In a robot's arm, this link passes the push and pull of a rocker to the forearm and so bends the elbow. It turns at each end on a bronze sleeve of 7.95 mm diameter, held between cheeks 9 mm apart; the sleeves' centres are 83 mm apart. The force reaches 2.0 kN when the arm is nearly straight. With the forearm folded back, the elbow's housing, 12.5 mm in radius, comes close: its centre then lies 43 mm along from the rocker's sleeve and 22.5 mm to one side of the line between the sleeves. The link must pass it without touching. The other side is free. Movement is slow, outdoors, and 40 are needed a year.

The housing comes within 10 mm of the line between the pins. A straight link 20 mm deep in the middle would just touch it, so I bow the middle 8 mm to the free side. Its inner edge then lies 2 mm from the line and clears the housing by 8 mm.

The bow adds bending: 2000 N x 8 mm = 16 N m. The middle section is 20 x 7.94 mm, less a 10 x 6 mm slot, and sees about 50 MPa from bending and pull together. That is low for 6061-T6.

The shape is flat, so it is laser-cut from 7.94 mm plate, which leaves 1 mm of side play between the cheeks. The eyes are 16 mm across, with 8 mm bores reamed after cutting for a running fit. Their net section carries about 32 MPa on average.

CAD program (FreeCAD, mm):

```python
"""Elbow link. Bowed, so that it passes over the elbow when the forearm is folded."""

import math
import FreeCAD as App
import Part
from FreeCAD import Vector

LEAD_IN = 0.4
LINK_L = 83
LINK_BOW = 8
LINK_T = 7.94
LINK_SLOT = (10, 6)
EYE_R = 8
SLEEVE_D = 8


def polar(r, angle, centre=(0, 0)):
    return Vector(centre[0] + r * math.cos(math.radians(angle)), centre[1] + r * math.sin(math.radians(angle)), 0)


def heading(a, b):
    return math.degrees(math.atan2(b[1] - a[1], b[0] - a[0]))


def joined(runs):
    """A face from three-point arcs, joined by straight lines."""
    edges = []
    for run, following in zip(runs, runs[1:] + runs[:1]):
        edges.append(Part.Arc(*run).toShape())
        edges.append(Part.LineSegment(run[-1], following[0]).toShape())
    return Part.Face(Part.Wire(edges))


def band(circles):
    """The outline of a band drawn anticlockwise round circles (x, y, r); a negative radius is a hollow."""
    normals = [heading(a, b) - math.degrees(math.acos((a[2] - b[2]) / math.dist(a[:2], b[:2]))) for a, b in zip(circles, circles[1:] + circles[:1])]
    runs = []
    for circle, start, end in zip(circles, normals[-1:] + normals[:-1], normals):
        sweep = (end - start) % 360 if circle[2] > 0 else -((start - end) % 360)
        runs.append([polar(circle[2], start + sweep * k / 2, circle) for k in range(3)])
    return joined(runs)


def slab(face, start, end):
    return face.translated(Vector(0, 0, start)).extrude(Vector(0, 0, end - start))


def seat(part, places, d, depth):
    """An H7 hole with its lead-in."""
    for place in places:
        part = part.cut(Part.makeCylinder(d / 2, depth, place - Vector(0, 0, depth)))
        part = part.cut(Part.makeCone(d / 2, d / 2 + LEAD_IN, LEAD_IN, place - Vector(0, 0, LEAD_IN)))
    return part


link = slab(band([(0, 0, EYE_R), (LINK_L / 2, 10 - LINK_BOW, 20), (LINK_L, 0, EYE_R), (LINK_L / 2, 30 - LINK_BOW, -20)]), -LINK_T / 2, LINK_T / 2)

slot_r = LINK_SLOT[1] / 2
slot_x = LINK_SLOT[0] / 2 - slot_r
slot = band([(LINK_L / 2 - slot_x, -LINK_BOW, slot_r), (LINK_L / 2 + slot_x, -LINK_BOW, slot_r)])
link = link.cut(slab(slot, -LINK_T / 2, LINK_T / 2))

link = seat(link, [Vector(0, 0, LINK_T / 2), Vector(LINK_L, 0, LINK_T / 2)], SLEEVE_D, LINK_T)

result = link
Part.show(result)
```
